A survey drone's arms are ground carbon tubes, 12 mm outside, held between two flat frame plates. This piece grips a tube at the frame's edge.

Requirements, from the tube's axis:
- The plates' inner faces lie 7.5 mm above and below.
- An M2.5 bolt passes through both plates 9.25 mm to each side.
- The tube slides in endways by hand, and is held without slip or crushing once the bolts are tight.
- The rotor lifts 10.5 N at 252.5 mm outboard, and a second support stands 41 mm inboard.
- In a hard landing, a leg bracket under the lower plate presses up with 430 N at one of the two bolts; which one differs from arm to arm.
- Outdoor use, 0 to 50 °C.
- 480 a year.

The rotor puts 10.5 × 293.5 / 41 = 75 N on this support, so grip and fit matter more than strength. I mill it from 6061 as one constant section, 25 x 15 mm and 6 mm thick. The 15 mm fills the gap between the plates.

The bore is 12.1 mm, so the tube slides in, and a 0.4 mm chamfer on one face leads it. A 1 mm slit runs from the bore out through one side. The bolt there crosses the slit and draws the bore onto the tube, over the whole circumference, where a set screw would dent the carbon. Above and below the bore 1.45 mm is left, thin enough to flex.

The other side stays solid. It goes to the leg's bolt, where 430 N on about 22 mm² is 20 MPa. The section is symmetrical about the slit, so one part turned over serves either hand. It is anodised, because bare aluminium corrodes against carbon.

The model, in FreeCAD:

```python
"""Arm clamp. The tube runs along z, and the plates' inner faces lie at y = -7.5 and 7.5."""

import FreeCAD as App
import Part
from FreeCAD import Vector

M2_5_CLEAR = 2.7
GAP = 15  # between the plates
CLAMP_L, CLAMP_T, CLAMP_BOLT, CLAMP_SLIT, CLAMP_CORNER = 25, 6, 9.25, 1, 0.5
CLAMP_BORE, LEAD_IN = 12.1, 0.4  # the tube slides in, and is gripped once the bolt has narrowed the slit by 0.3


def tube_seat():
    return Part.makeCylinder(CLAMP_BORE / 2, CLAMP_T, Vector(0, 0, -CLAMP_T / 2))


def clamp_blank(seat):
    blank = Part.makeBox(CLAMP_L, GAP, CLAMP_T, Vector(-CLAMP_L / 2, -GAP / 2, -CLAMP_T / 2))
    corners = [e for e in blank.Edges if abs(e.CenterOfMass.z) < 1e-6]
    blank = blank.makeFillet(CLAMP_CORNER, corners)
    lead_in = Part.makeCone(CLAMP_BORE / 2, CLAMP_BORE / 2 + LEAD_IN, LEAD_IN, Vector(0, 0, CLAMP_T / 2 - LEAD_IN))
    return blank.cut(seat).cut(lead_in)


seat = tube_seat()

clamp = clamp_blank(seat)
for x in (-CLAMP_BOLT, CLAMP_BOLT):
    clamp = clamp.cut(Part.makeCylinder(M2_5_CLEAR / 2, GAP, Vector(x, -GAP / 2, 0), Vector(0, 1, 0)))
clamp = clamp.cut(Part.makeBox(CLAMP_L, CLAMP_SLIT, CLAMP_T, Vector(0, -CLAMP_SLIT / 2, -CLAMP_T / 2)))

result = clamp.removeSplitter()
Part.show(result)
```
